Please design what holds the push handle on our miniature wire cart. The datum is on the desk, midway between the rear wheels.

The handle bar's axis lies 12.5 mm behind it and 114.8 up. Plastic caps slip over your part from above after plating. A 4 mm locking tip on the bar's axis reaches 39.2 mm out from the middle on each side, and your part must catch it so that the caps cannot lift off.

You can fasten it to three things. Five floor wires, 11.8 mm apart, end 4 mm forward with their tops 42.6 up. A 1.8 mm belt runs 64.3 up, 33.7 either side at the datum. Another 1.8 mm belt runs 89.5 up, 37.0 either side, 5.7 mm behind the datum. Both belts narrow forward. Keep the space between them free for a gate.

The handle takes 10 N fore and aft. Yearly need: 200,000.

A single post on each side would carry half the push, 5 N, 25 mm above its upper weld. In 1.8 mm wire that is 5 x 25.3 / 0.57 = 221 MPa, too close to the 235 of mild steel. So each arm goes up as a post, turns in a hairpin at the bar's axis and comes down again as a stay. The two legs cross the upper belt 12.5 mm apart and carry most of the push as pull and thrust.

The hairpin also solves the locking. Bent to a 3 mm centre-line radius, it leaves 4.2 mm inside for the 4 mm tip. The loop stands 38.9 mm out, so the tip reaches just past the wire's centre.

Both arms and the 69 mm run across the floor wires are one piece from the wire bender, so they need no joint between them. The legs pass outside the belts, clear of the gate. It is chromed with the body.

CAD program (FreeCAD, mm):

```python
"""Handle frame."""

from math import asin, atan2, cos, degrees, hypot, radians, sin, tan
import FreeCAD as App
import Part
from FreeCAD import Vector

MESH_D = 1.6
BELT_D = 1.8
FRAME_D = 1.8
SET_DOWN = 0.3  # crossed wires sink into each other at a resistance weld
END_CHAMFER = 0.2
BEND_R = 3
SLOPE = 5.5
FLOOR_Y, FLOOR_Z, FLOOR_L, WALL_H = 4, 41.8, 88, 29.8
LOWER_Z, LOWER_L, LOWER_FRONT_W, LOWER_REAR_W = 64.4, 95, 50.5, 67.5
UPPER_L, UPPER_FRONT_W, UPPER_REAR_W = 103, 52, 74.2
HANDLE_BASE_W, HANDLE_BASE_AT, HAIRPIN_X = 69, 1.2, 38.9
POST_AT, STAY_UPPER_AT, STAY_LOWER_AT = 1, 13.5, 16.5  # crossings, from the belts' tails
STAY_TAIL = 6
BAR_Y = -12.5
BAR_Z = 114.8


def crossing(a, b):
    """Distance between the centres of two wires that are welded across each other."""
    return (a + b) / 2 - SET_DOWN


def placed(position, tilt=0):
    return App.Placement(position, App.Rotation(Vector(1, 0, 0), tilt))


def point(place, x=0, y=0, z=0):
    return place.multVec(Vector(x, y, z))


def flipped(points):
    """The other side of a symmetric wire."""
    return [Vector(-p.x, p.y, p.z) for p in reversed(points)]


FLOOR = placed(Vector(0, FLOOR_Y, FLOOR_Z), SLOPE)
WALL = FLOOR * placed(Vector(0, FLOOR_L, 0), -2 * SLOPE)
BELT_GAP = crossing(MESH_D, BELT_D)
UPPER = WALL * placed(Vector(0, BELT_GAP, WALL_H))
LOWER = placed(point(WALL, y=BELT_GAP, z=(LOWER_Z - point(WALL).z) / cos(radians(SLOPE))))
UPPER_SIDE = [(UPPER_FRONT_W / 2, 0), (UPPER_REAR_W / 2, -UPPER_L)]
LOWER_SIDE = [(LOWER_FRONT_W / 2, 0), (LOWER_REAR_W / 2, -LOWER_L)]
# each axis: the belt's tail and its direction
UPPER_AXIS, LOWER_AXIS = [(point(place, *tail), (point(place, *corner) - point(place, *tail)).normalize())
                          for place, (corner, tail) in ((UPPER, UPPER_SIDE), (LOWER, LOWER_SIDE))]


def handle_leg(lower_at, upper_at):
    """Where a leg of the handle frame crosses the lower belt, and where it bends back above the upper one."""
    low, high = [tail + direction * at + Vector(crossing(BELT_D, FRAME_D) / direction.y, 0, 0)
                 for (tail, direction), at in ((LOWER_AXIS, lower_at), (UPPER_AXIS, upper_at))]
    return low, low + (high - low) * ((HAIRPIN_X - low.x) / (high.x - low.x))


def hairpin_lean(kink, side):
    """Backward lean of the hairpin's leg that runs from a kink to the bend round the bar's axis."""
    back, up = kink.y - BAR_Y, BAR_Z - kink.z
    return degrees(atan2(back, up) + side * asin(BEND_R / hypot(back, up)))


POST_KNEE, POST_KINK = handle_leg(POST_AT, POST_AT)
STAY_CROSS, STAY_KINK = handle_leg(STAY_LOWER_AT, STAY_UPPER_AT)
HAIRPIN_TAPER = (hairpin_lean(STAY_KINK, -1) - hairpin_lean(POST_KINK, 1)) / 2
HANDLE = placed(Vector(0, BAR_Y, BAR_Z), hairpin_lean(POST_KINK, 1) + HAIRPIN_TAPER)


def bent_line(points, radius):
    """Straight runs from point to point, with a tangent arc at each corner."""
    edges = []
    start = points[0]
    for before, corner, after in zip(points, points[1:], points[2:]):
        a = (before - corner).normalize()
        b = (after - corner).normalize()
        half = a.getAngle(b) / 2
        arc_start = corner + a * (radius / tan(half))
        arc_middle = corner + (a + b).normalize() * (radius / sin(half) - radius)
        arc_end = corner + b * (radius / tan(half))
        edges.append(Part.LineSegment(start, arc_start).toShape())
        edges.append(Part.Arc(arc_start, arc_middle, arc_end).toShape())
        start = arc_end
    edges.append(Part.LineSegment(start, points[-1]).toShape())
    return Part.Wire(edges)


def handle_frame_line():
    """Across the floor, up as a post to a hairpin inside each cap, and down again as a stay."""
    base = point(FLOOR, HANDLE_BASE_W / 2, HANDLE_BASE_AT, crossing(MESH_D, FRAME_D))
    apex = point(HANDLE, HAIRPIN_X, 0, BEND_R / sin(radians(HAIRPIN_TAPER)))  # of the hairpin
    tip = STAY_CROSS + (STAY_CROSS - STAY_KINK).normalize() * STAY_TAIL
    arm = [base, POST_KNEE, POST_KINK, apex, STAY_KINK, tip]
    return bent_line(flipped(arm) + arm, BEND_R)


line = handle_frame_line()

first = line.Edges[0]
profile = Part.Circle(first.valueAt(first.FirstParameter), first.tangentAt(first.FirstParameter), FRAME_D / 2)
frame = line.makePipeShell([Part.Wire(profile.toShape())], True, False)
end_edges = [edge for face in frame.Faces if isinstance(face.Surface, Part.Plane) for edge in face.Edges]
result = frame.makeChamfer(END_CHAMFER, end_edges)
Part.show(result)
```
